This arm pushes the used tip off a pipette. Height 0 is the seated tip's top rim, a ring 5.2 to 7 mm across on the shaft's axis; the tip's point is 52.5 mm below.

The shaft inside is 6.3 mm across at 6 and 8 mm at 83, then swells to 13.4 mm at 88. A 24.3 mm nut surrounds it from 101.7 up. The drive is a 4 mm rod, 16.5 mm in front of the axis, ending at 105.5 with a groove 0.35 mm deep at 111. The handle begins at 116.5; a tongue 6 mm wide hangs 3.5 mm from its front edge.

At rest the arm must clear the tip by 1.5 mm. It travels 6 mm down, with up to 100 N at the tip. It comes off by hand for steam at 121 °C, and has to follow the tip into a tube 100 mm deep with a 14 mm bore. 50,000 a year.

To follow the tip into a tube the lower part must be a thin sleeve close round the shaft. It is 8.7 mm outside at the end and 10.4 mm at the top, with a wall of about 1 mm. At 100 N its thinnest ring, about 25 mm², carries 4 MPa. The end bore is 5.87 mm, so it lands on the tip's rim and passes the cone; the contact is about 9 MPa.

Higher up the sleeve widens into a spur that runs forward to the rod and stays open round the nut. With the rod 16.5 mm off the axis, 100 N makes 1.65 N m, so the socket sits in a box whose front and back walls take the moment.

Polypropylene stands the steam and bends without cracking, which the snap needs: two fingers, 2 mm wide and 1.65 mm thick, carry beads for the rod's groove. A blade in the mould forms the window under them. The front is notched for the handle's tongue, and a small lug stands at the back of the lower end.

The part in FreeCAD (millimetres):

```python
"""Ejector arm. z is 0 at its lower end, which at rest is 1.5 above the tip's rim; the front is -y."""

import math
import FreeCAD as App
import Part
from FreeCAD import Vector

X, Y, Z = Vector(1, 0, 0), Vector(0, 1, 0), Vector(0, 0, 1)
TIP_L = 52.5
BODY_Z = 169
TONGUE_W, TONGUE_L, TONGUE_Y = 6, 3.5, 20.2
DETENT_DEEP = 0.35
DETENT_LAND = 0.5
DETENT_LEAD = 30
BEAD_PLAY = 0.05
PUSH_FIT = 0.02
EJECT_Y = -16.5
EJECT_GAP = 1.5
EJECT_ROD_D = 4
EJECT_ROD_IN = 10
EJECT_DETENT = 5.5
CLAW_W, CLAW_T, CLAW_GAP = 2, 1.65, 0.8  # the arm's fingers
SPUR_ROWS = [(90, 7.8, 7.8), (94, 8.9, 10.2), (98, 9.9, 14.6), (102, 11, 19.2), (106, 11.8, 21), (110.5, 12.1, 21.4), (115.7, 12.25, 21.5)]  # z, half width, nose
ARM_CUT = [(-10.8, 116), (-10.4, 105, 6), (1.5, 92, 8), (15, 88), (15, 116)]  # leaves the arm open round the nut
ARM_Z = TIP_L + EJECT_GAP
ARM_L = BODY_Z - 0.3 - ARM_Z
EJECT_ROD_Z = BODY_Z - 1 - EJECT_ROD_IN


def polygon(u, v, *points):
    """A face in the plane of the directions u and v through points (u, v), or (u, v, corner radius)."""
    corners = [u * p[0] + v * p[1] for p in points]
    path = []
    for i, p in enumerate(points):
        corner = corners[i]
        if len(p) == 3:
            a = (corners[i - 1] - corner).normalize()
            b = (corners[(i + 1) % len(corners)] - corner).normalize()
            half = a.getAngle(b) / 2
            reach = p[2] / math.tan(half)
            middle = corner + (a + b).normalize() * (p[2] / math.sin(half) - p[2])
            path.append((corner + a * reach, middle, corner + b * reach))
        else:
            path.append((corner,))
    edges = []
    for here, there in zip(path, path[1:] + path[:1]):
        if len(here) == 3:
            edges.append(Part.Arc(*here).toShape())
        edges.append(Part.LineSegment(here[-1], there[0]).toShape())
    return Part.Face(Part.Wire(edges))


def rounded_rectangle(u, v, width, height, radius):
    """A rectangle with round corners, centred on the origin."""
    x, y = width / 2, height / 2
    return polygon(u, v, (-x, -y, radius), (x, -y, radius), (x, y, radius), (-x, y, radius))


def extrude_both(face, way):
    """Extrudes a face by the vector way to either side."""
    return face.translated(way * -1).extrude(way * 2)


def spin(*points):
    """Revolves a profile of (radius, height) points about the z axis."""
    return polygon(X, Z, *points).revolve(Vector(0, 0, 0), Z, 360)


def block(x, y, z):
    """A box between pairs of coordinates."""
    return Part.makeBox(x[1] - x[0], y[1] - y[0], z[1] - z[0], Vector(x[0], y[0], z[0]))


def detent(r, z, end):
    """The section of a groove or bead at height z on radius r: it holds at 45 degrees toward the rod's end (1 above, -1 below), and leads in from the other side."""
    root, half, over = r - DETENT_DEEP, DETENT_LAND / 2, DETENT_DEEP + 0.1
    return [(root + over, z + end * (half + over)), (root, z + end * half), (root, z - end * half), (root + over, z - end * (half + over / math.tan(math.radians(DETENT_LEAD))))]


def egg(z, half, nose):
    """The handle's section: half an ellipse to the nose; behind, a half round."""
    centre = Vector(0, 0, z)
    if nose > half:  # the major axis lies along y
        ellipse = Part.Ellipse(Vector(0, -nose, z), Vector(half, 0, z), centre)
        front = Part.ArcOfEllipse(ellipse, -math.pi / 2, math.pi / 2)
    else:
        ellipse = Part.Ellipse(Vector(half, 0, z), Vector(0, nose, z), centre)
        front = Part.ArcOfEllipse(ellipse, math.pi, 2 * math.pi)
    back = Part.ArcOfCircle(Part.Circle(centre, Z, half), 0, math.pi)
    return Part.Wire([front.toShape(), back.toShape()])


def loft(sections):
    """A smooth solid through the sections."""
    return Part.makeLoft(sections, True, False, False, 8)


def arm_room():
    room = spin((0, -1), (2.92, -1), (2.96, 1.8), (3.37, 3.6), (4.22, 79.4, 2), (7, 84.8, 5), (7.2, 100), (0, 100))
    return room.fuse(loft([egg(z + 0.9, half - 1.3, nose - 1.5) for z, half, nose in SPUR_ROWS])).removeSplitter()


socket, r = EJECT_ROD_Z - ARM_Z, EJECT_ROD_D / 2 + BEAD_PLAY
bead, wide, deep = socket + EJECT_DETENT, r + CLAW_T + CLAW_GAP, CLAW_W / 2 + CLAW_GAP

cradle = Part.makeCylinder(EJECT_ROD_D / 2 + PUSH_FIT, EJECT_ROD_IN, Vector(0, EJECT_Y, socket))
cradle = cradle.cut(block((-wide, wide), (EJECT_Y - CLAW_W / 2 - 0.1, EJECT_Y + CLAW_W / 2 + 0.1), (socket, socket + EJECT_ROD_IN)))

# a box whose front and back take the moment of ejecting, with a finger on either side of the rod
boss_h = EJECT_ROD_IN + 8
draft = boss_h * math.tan(math.radians(0.6))
foot = rounded_rectangle(X, Y, 2 * wide + 2.6, 10.2, 2)
top = rounded_rectangle(X, Y, 2 * wide + 2.6 - 2 * draft, 10.2 - 2 * draft, 2 - draft)
foot.translate(Vector(0, EJECT_Y - 1, socket - 8))
top.translate(Vector(0, EJECT_Y - 1, socket - 8 + boss_h))
boss = Part.makeLoft([foot.Wires[0], top.Wires[0]], True, True)
boss = boss.cut(block((-wide, wide), (EJECT_Y - deep, EJECT_Y + deep), (socket, socket + EJECT_ROD_IN)))
boss = boss.cut(block((-r, r), (EJECT_Y, 0), (socket, bead)))  # window under the beads
ramp = detent(r, bead, -1)[1:]
for side in (1, -1):
    finger = [(r, socket), (r, ramp[0][1] - DETENT_DEEP), *ramp, (r + CLAW_T - 0.1, ramp[-1][1]), (r + CLAW_T, socket)]
    face = polygon(X, Z, *[(side * x, z) for x, z in finger])
    face.translate(Vector(0, EJECT_Y, 0))
    boss = boss.fuse(extrude_both(face, Y * (CLAW_W / 2))).removeSplitter()
boss = boss.common(loft([egg(z + 0.4, half - 0.6, nose - 0.7) for z, half, nose in SPUR_ROWS])).removeSplitter()

part = spin((0, 0), (4.35, 0, 0.5), (5.2, 78.3, 2), (8.45, 84, 7), (8.6, 98), (0, 98))
part = part.fuse(loft([egg(*row) for row in SPUR_ROWS])).removeSplitter()
part = part.cut(block((-20, 20), (-30, 20), (ARM_L, ARM_L + 5)))
part = part.cut(arm_room())
part = part.cut(extrude_both(polygon(Y, Z, *ARM_CUT), X * 15)).removeSplitter()
part = part.fuse(boss).removeSplitter()
part = part.cut(cradle).removeSplitter()
notch = rounded_rectangle(X, Z, TONGUE_W + 0.6, 2 * TONGUE_L + 0.6, 2.8)  # notch for the body's tongue
notch.translate(Vector(0, 0.25 - TONGUE_Y, BODY_Z - ARM_Z))
part = part.cut(notch.extrude(Vector(0, -5, 0)))
lug = polygon(Y, Z, (3.8, 0.2), (6.3, 0.2, 0.8), (6.3, 8, 1), (3.8, 9.5))  # lug at the end
part = part.fuse(extrude_both(lug, X * 2)).removeSplitter()

result = part
Part.show(result)
```
